The hollow column of a welding robot has an access opening in each side wall. Each needs a removable cover.
- The opening is 80 mm wide and 92 mm high, with 14 mm corners. Its centre is the datum.
- Around it lies a machined flat seat, 136 by 146 mm.
- Four M6 threads in the seat stand at ±52 mm across and ±57 mm up.
- The cover carries no load except a knock from a tool or a hand.
- Weld spatter and dust fly outside. Inside it is dry, with no pressure and no grease.
- A fitter must be able to remove it with a hex key.
- 3,000 a year.

Nothing loads this cover, so it should be the simplest part that stays flat: a 3 mm plate of S235, laser cut and painted. It needs no bends, because the seat is flat and already stiff.

The outline is 128 by 138 mm with 10 mm corners. That stays 4 mm inside the seat's edge all round, so a cover that sits slightly off doesn't overhang. It laps the opening by 24 mm at the sides and 23 mm at top and bottom, enough to stop spatter and dust without a gasket.

Four 6.6 mm holes match the threads, with 12 mm from each centre to the nearest edges. The plate is symmetrical, so it fits either side of the column and either way up.

The part in FreeCAD (millimetres):

```python
"""Hatch."""

import FreeCAD as App
import Part
from FreeCAD import Vector


def four(u, v, centre=(0, 0)):
    return [(centre[0] + a * u, centre[1] + b * v) for a, b in ((1, 1), (-1, 1), (-1, -1), (1, -1))]


HATCH_SCREWS = four(52, 57)

plate = Part.makeBox(128, 138, 3, Vector(-64, -69, 0))
upright = [e for e in plate.Edges if e.BoundBox.ZLength > 2.9]
hatch = plate.makeFillet(10, upright)

holes = [Part.makeCylinder(6.6 / 2, 5, Vector(x, y, -1)) for x, y in HATCH_SCREWS]

result = hatch.cut(holes)
if result.ShapeType == "Compound" and len(result.Solids) == 1:
    result = result.Solids[0]
Part.show(result)
```
